Four upright 8 mm plates make up a bin fork, two inner ones at ±160 mm and two outer ones at ±286 mm from its centreline, and a cross member has to join them all. Its axis lies 410 mm out from the fork's hinge and 55 mm below it; round that axis the plates can be cut freely, but their lower edge is 38 mm away and their lightening windows start at 42 mm. A second cross member sits 175 mm from the hinge, so a full bin centred 575 mm out loads this one with 2.5 kN down at each inner plate; 40 forks a year are welded and used in the wet.

The inner plates hang on the cross members, and the outer plates carry those. Each 2.5 kN load acts 126 mm inside its support, so the middle of the member sees 315 N m.

A round S355 tube, 42 × 3 mm, has a section modulus of 3,350 mm³, which gives 94 MPa. Its 21 mm radius leaves 17 mm of plate above the lower edge and 21 mm to the windows.

Round also suits the assembly. The tube passes through plain holes in all four plates, lines them up before welding, and takes a weld all round with no corners.

It is sawn to 580 mm, flush with the outer plates' outside faces, so nothing sticks out to catch a bin or a branch.

The model, in CadQuery:

```python
"""Round tie, drawn along X about its own middle, which lies on the fork's centreline, 410 mm out from the hinge and 55 mm below it."""

import cadquery as cq

TRUSS_T = 8
RIB_Y = 286
ROUND_TIE = (42, 3)

diameter, wall = ROUND_TIE

result = (
    cq.Workplane("YZ")
    .circle(diameter / 2)
    .circle(diameter / 2 - wall)
    .extrude(RIB_Y + TRUSS_T / 2, both=True)
)
```
